A robot's swinging link needs an end stop under it that hits the side of the fixed base. We need 600 a year.

- Datum: the link's flat underside. It has a Ø20 H7 bore, 5.3 deep, and beyond it an M8 thread down to 19 deep.
- The stop carries a bought urethane sleeve, Ø34 outside, Ø17.5 bore, 18 long. A fitter must be able to change it by hand.
- The base's side starts 9 mm below the datum and goes on downward. Only the sleeve may touch it.
- A full-speed crash presses the sleeve sideways with about 10 kN (estimate), from either side.
- Nothing limits the room below.
- Dry indoor air.

The part must take 10 kN sideways and let a fitter change its sleeve by hand. It is round throughout, so it is turned from C45 bar and blackened.

- **Spigot:** Ø20, 5 long, in the link's bore. It takes the shear, so the single M8 only clamps.
- **Foot:** Ø30 × 8. Its width resists tilting. Its height ends 1 mm above the base's top edge, so the sleeve meets the side and the foot doesn't.
- **Core:** Ø18, so the Ø17.5 sleeve sits stretched. The load acts about 10 mm from the foot. With the Ø8.5 hole the bending stress is 10,000 × 10 / 544 = 184 MPa, which C45 carries.
- **Lip:** Ø20, 2 long, with a 1.5 mm chamfer. The sleeve is to be pushed over it and stay on. The chamfer starts at Ø17, inside the sleeve's Ø17.5 bore, and leaves a 1.5 mm rim round the counterbore. A 1 mm chamfer would start at Ø18: the sleeve would land on the flat end, 0.25 mm a side, and have no lead-in. Even with the lead-in the sleeve must stretch 14%, from Ø17.5 to Ø20, which in 95 Shore A urethane takes about 1 kN (estimate), too much for bare hands. So the fitter undoes the M8, takes the stop to a bench vice and presses the soaped sleeve on through a tube that clears the lip. The lip's back is square, so a spent sleeve isn't pulled off but slit lengthwise with a knife, also in the vice.
- **Counterbore:** Ø14 × 7 for the screw's head. It leaves 2 mm of wall in the core and 1.5 mm at the rim, both at the free end, where bending is small.

The model, in CadQuery:

```python
"""Stop dog, drawn upside down: z = 0 is the foot's seat on the link's underside, and +z points down, away from the link."""

import cadquery as cq

FIT = 0.03
LEAD_IN = 0.5
COUNTERBORE = {3: 6.5, 4: 8, 5: 9.5, 8: 14}
J1_DOG = dict(foot=8, buffer=18)
DOG_FOOT, DOG_CORE, DOG_LIP, DOG_LIP_L, DOG_SINK = 30, 18, 20, 2, 7
DOG_SPIGOT = 20
DOG_SPIGOT_L = 5
DOG_LIP_ENTRY = 1.5  # the lip's chamfer: it starts at 17, inside the sleeve's bore of 17.5

size = J1_DOG

dog = (
    cq.Workplane("XY")
    .circle(DOG_FOOT / 2)
    .extrude(size["foot"])
    .edges("%CIRCLE")
    .chamfer(0.3)
    .faces("<Z")
    .workplane()
    .circle((DOG_SPIGOT - FIT) / 2)
    .extrude(DOG_SPIGOT_L)
    .faces("<Z")
    .edges()
    .chamfer(LEAD_IN)
    .faces(">Z")
    .workplane()
    .circle(DOG_CORE / 2)
    .extrude(size["buffer"])
    .faces(">Z")
    .workplane()
    .circle(DOG_LIP / 2)
    .extrude(DOG_LIP_L)
    .faces(">Z")
    .edges()
    .chamfer(DOG_LIP_ENTRY)
    .faces(">Z")
    .workplane()
    .cboreHole(8.5, COUNTERBORE[8], DOG_SINK)
)

result = dog
```
